Needed: 800 stiffening webs a year, used in pairs on the brackets that carry a screed's vibrating plate. Each bracket has a horizontal strip, 243.4 mm long and 5 mm thick, welded to an upright back plate that rises 81.5 mm above the strip's top face. Rubber mounts on the strip, 87.4 and 222.4 mm from the back plate, each load it with up to 250 N at 50 Hz. The webs stand on the strip either side of the mounts, whose 34 mm washers and screws go in from above. The bracket should be far stiffer than the rubber, and it works in wet concrete.

Stiffness rather than strength sets this part, so it is tall and thin: 5 mm S235 plate, laser cut and stood on edge. At the back plate it is 72.5 mm high, which leaves 9 mm of that plate above it for the weld.

A pair there carries 250 × (87.4 + 222.4) = 77 N m on 8,760 mm³, only 9 MPa. At the outer mount the bracket gives by hundredths of a millimetre, so the movement stays in the rubber.

The full height runs to the inner mount at 87.4 mm. From there the bending moment falls away, and the top edge slopes down to 16 mm at the tip. That saves weight and opens up access to the outer screw. The web stops 6 mm short of the strip's end, leaving room to weld around it. It is symmetrical through its thickness, so left and right are the same piece.

CAD program (CadQuery, mm):

```python
"""Hanger web."""

import cadquery as cq

LUG = 5
PAD = 8
BUSH_FLANGE = 1
END_PLAY = 0.8
MAST_Y = -615
FOOT_W = 32
FOOT_GAP = FOOT_W + 2 * BUSH_FLANGE + END_PLAY
CHANNEL_BACK = MAST_Y + FOOT_GAP / 2 + PAD
HANGER_TIP = -846
HANGER_KNEE = (-690, 208)
HANGER_Y = CHANNEL_BACK - PAD
PLATE_H = 40
PLATE_Z = 35
RIB_H = 35
BRIDGE_TOP = PLATE_Z + PLATE_H + RIB_H + PAD
MOUNT_RING = 12.5
HANGER_Z = BRIDGE_TOP + MOUNT_RING

HANGER_L = HANGER_Y - LUG - HANGER_TIP

knee, height = HANGER_Y - LUG - HANGER_KNEE[0], HANGER_KNEE[1] - HANGER_Z - LUG
web = (
    cq.Workplane("XY")
    .polyline([(0, 0), (HANGER_L - 6, 0), (HANGER_L - 6, 16), (knee, height), (0, height)])
    .close()
    .extrude(LUG / 2, both=True)
    .edges(cq.selectors.NearestToPointSelector((HANGER_L - 6, 16, 0)))
    .fillet(2)
    .edges(cq.selectors.NearestToPointSelector((knee, height, 0)))
    .fillet(10)
)

result = web
```
